The suction tool on a drone's arm needs a housing that holds its filter and collects the dust, three a year. From the rear seat, a pilot 49.5 mm across stands 2 mm high, M3 threads lie 35 mm from the axis at three places, one lowest, and a cartridge filter of 38 x 45 mm rests its 49.4 mm flange, 2 mm thick, on a foam ring squeezed to 2.5 mm on that pilot. At the front the nozzle's shoulder stops at 80 mm; its 42 mm spigot reaches 20 mm back, carries a 3 mm O-ring in a 37.8 mm groove and is held by two side screws 6 mm behind the shoulder. A sensor's hood goes on top with two screws 38 mm apart along the tool, centred 36 mm from the seat, and the housing sees 0.18 bar of suction and 0.5 kg hung 154 mm from the seat.

Everything inside is round and the hood outside wants a flat, so the body is an octagon, 56 mm across flats, with a 50 mm bore and 3 mm walls at the flats. It is printed in PA12 powder, which forms the inner rib without a core or a split.

That rib, 44 mm inside, starts 6.5 mm from the seat. This is the pilot, squeezed foam and flange added up, so tightening the body down also clamps the filter. Three ears, 6 mm thick, take the screws.

At the front the bore narrows to 42.5 mm over the spigot. The O-ring is left 2.35 mm, which squeezes it by about a fifth.

The hood's screws go into bosses 8.5 mm deep with 7 mm pilot holes. The closed ends keep the suction in, and they clear the filter by 0.5 mm.

Underneath is a keel, 46 mm long. It is split by a 9 mm gap, because otherwise it would block the driver from the lowest screw.

The part in OpenSCAD (millimetres):

```openscad
// Tool body. The dust cup: its rib presses the filter's flange and gasket onto the pilot at the rear seat.
//
// z = 0 is the rear seat; z points forward to the nozzle, and x points down.

$fn = 96;
eps = 0.01;

CLEAR_M3 = 3.4;  // clearance hole
PILOT_D = 2.3;  // for 2.9 tapping screws in nylon
PRINT_PLAY = 0.5;  // on the diameter or width, where a sintered piece slides into or over another
GASKET_GAP = 2.5;
TOOL_AF = 56;
TOOL_L = 80;
TOOL_SCREW_R = 35;
TOOL_FLANGE_T = 6;
KEEL = [46, 20, 12];  // length, width, depth
KEEL_GAP = 9;  // the gap lets a driver reach the lowest screw
PILOT_H = 2;
FILTER_FLANGE_T = 2;
NOZZLE_D = 44;
NOZZLE_SPIGOT = 20;
NOZZLE_SCREW_Z = -6;
HOOD_Z = 36;
HOOD_SCREWS = 38;
HOOD_BOSS_L = 8.5;  // the bosses end clear of the filter
HOOD_PILOT_L = 7;

corner_r = 4;
edge_chamfer = 2.5;

room = TOOL_AF / 2 - 3;
bore = NOZZLE_D / 2 - 1 + PRINT_PLAY / 2;
seat = TOOL_L - NOZZLE_SPIGOT;
rib = PILOT_H + GASKET_GAP + FILTER_FLANGE_T;

// Octagonal barrel with rounded corners and a chamfered front edge
module barrel() {
    hull()
        for (k = [0:7])
            rotate(22.5 + 45 * k)
                translate([(TOOL_AF / 2 - corner_r) / cos(22.5), 0, 0])
                    rotate(-22.5 - 45 * k) {
                        cylinder(h = TOOL_L - edge_chamfer, r = corner_r);
                        translate([0, 0, TOOL_L - edge_chamfer])
                            cylinder(h = edge_chamfer, r1 = corner_r, r2 = corner_r - edge_chamfer);
                    }
}

module flange() {
    linear_extrude(TOOL_FLANGE_T)
        for (a = [0, 120, 240])
            rotate(a)
                difference() {
                    hull()
                        for (x = [TOOL_SCREW_R - 10, TOOL_SCREW_R])
                            translate([x, 0]) circle(d = 12);
                    translate([TOOL_SCREW_R, 0]) circle(d = CLEAR_M3);
                }
}

module keel() {
    length = KEEL[0];
    width = KEEL[1];
    depth = KEEL[2];
    translate([TOOL_AF / 2, 0, TOOL_FLANGE_T])
        difference() {
            rotate([90, 0, 0])
                linear_extrude(width, center = true)
                    hull()
                        for (x = [-depth + 4, depth - 4], y = [4, length - 4])
                            translate([x, y]) circle(4);
            translate([-eps, -KEEL_GAP / 2, -eps])
                cube([depth + 2 * eps, KEEL_GAP, length + 2 * eps]);
        }
}

module cavity() {
    rotate_extrude()
        polygon([
            [0, -eps], [room + 0.5 + eps, -eps], [room, 0.5],
            [room, rib], [room - 3, rib], [room - 3, rib + 2], [room, rib + 4],
            [room, seat - 4], [bore, seat],
            [bore, TOOL_L - 0.5], [bore + 0.5 + eps, TOOL_L + eps], [0, TOOL_L + eps]
        ]);
}

// z points out of the hood's seat
module at_hood_screws() {
    translate([-TOOL_AF / 2, 0, HOOD_Z])
        rotate([0, -90, 0])
            for (x = [-HOOD_SCREWS / 2, HOOD_SCREWS / 2])
                translate([x, 0, 0]) children();
}

difference() {
    union() {
        difference() {
            union() {
                barrel();
                flange();
                keel();
            }
            cavity();
            translate([0, 0, TOOL_L + NOZZLE_SCREW_Z])
                rotate([90, 0, 0])
                    cylinder(h = TOOL_AF + 2 * eps, d = CLEAR_M3, center = true);
        }
        at_hood_screws()
            translate([0, 0, -HOOD_BOSS_L])
                cylinder(h = HOOD_BOSS_L - eps, r = 3.5);
    }
    at_hood_screws()
        translate([0, 0, -HOOD_PILOT_L])
            cylinder(h = HOOD_PILOT_L + eps, d = PILOT_D);
}
```
